- Covers an end face of a slotted motor core, so that coils wound tightly over it never touch the steel.
- Core: 35.1 mm outside diameter, turning in a close field bore. Twelve teeth 2.2 mm wide at 30°, with slot floors at 11.6 mm radius.
- A 0.2 mm liner comes out of every slot and must pass through.
- Held on a moulded collar against the core face: 15.3 mm diameter at the face, 1° draft, with four 2 mm round lugs centred at 7.6 mm radius, in line with four of the slots.
- At least 2 mm of surface path from wire to core.
- Wire is wound straight onto the outer face, and resin is cured over it later.
- Flame-retardant; it sits beside hot windings.
- Two in each motor, 200,000 a year.

The 2 mm path sets the thickness: 2.2 mm everywhere but at the gate, which also gives the moulding an even wall. It is injection moulded in PA6-GF30 V0, stiff enough for arms that carry the wire's pull.

The outline follows the core: twelve arms as wide as the teeth, with the same slot floors, so the liners pass straight through. The arms have no tips. The slots stay open for the winding flyer, and their outer corners are rounded to 0.9 mm. At 34.8 mm across, the part stays inside the core's diameter.

The 15.2 mm bore is 0.1 mm tight on the collar at the core face. Draft takes about 0.08 mm of that at the outer face, so it still grips there. Four round notches fit the lugs and line the arms up with the teeth.

The gate would leave a stub under the wire, so it sits in a pocket 2.4 mm across and 0.6 mm deep.

The model, in CadQuery:

```python
"""End insulator."""

import cadquery as cq
from math import cos, hypot, radians, sin, tan

SLOTS = 12
PITCH = 360 / SLOTS
TOOTH, SLOT_FLOOR, SLOT_R = 2.2, 11.6, 0.5
KEYS = 4
STAR_BORE = 15.2
LUG_D = 2
LUG_ANGLE = PITCH
STAR_T, STAR_D, STAR_R = 2.2, 34.8, 0.9
POCKET_D, POCKET_DEPTH = 2.4, 0.6  # the gate is sunk, so that no vestige stands proud
STAR_GATE_R, STAR_GATE_ANGLE = 9.6, LUG_ANGLE + 180 / KEYS  # on the end insulator's outer face, between the first two coils


def polar(radius, angle):
    return radius * cos(radians(angle)), radius * sin(radians(angle))


def slot_half(x):
    """Half the width of a slot at x from the axis."""
    return x * tan(radians(PITCH / 2)) - (TOOTH / 2) / cos(radians(PITCH / 2))


side = [(x, slot_half(x)) for x in (STAR_D / 2 + SLOT_R, SLOT_FLOOR)]
slot = (
    cq.Workplane("XY")
    .polyline(side + [(x, -y) for x, y in side[::-1]])
    .close()
    .extrude(STAR_T)
    .edges("|Z")
    .fillet(SLOT_R)
)

star = cq.Workplane("XY").circle(STAR_D / 2).extrude(STAR_T)
for i in range(SLOTS):
    star = star.cut(slot.rotate((0, 0, 0), (0, 0, 1), i * PITCH))

# round the corners of the tooth tips
star = (
    star.edges("|Z")
    .filter(lambda e: hypot(e.Center().x, e.Center().y) > STAR_D / 2 - 0.1)
    .fillet(STAR_R)
)

star = (
    star.faces(">Z")
    .workplane(origin=(0, 0, 0))
    .hole(STAR_BORE)
    .polarArray(STAR_BORE / 2, LUG_ANGLE, 360, KEYS)
    .hole(LUG_D)
    .pushPoints([polar(STAR_GATE_R, STAR_GATE_ANGLE)])
    .hole(POCKET_D, POCKET_DEPTH)
)

result = star
```
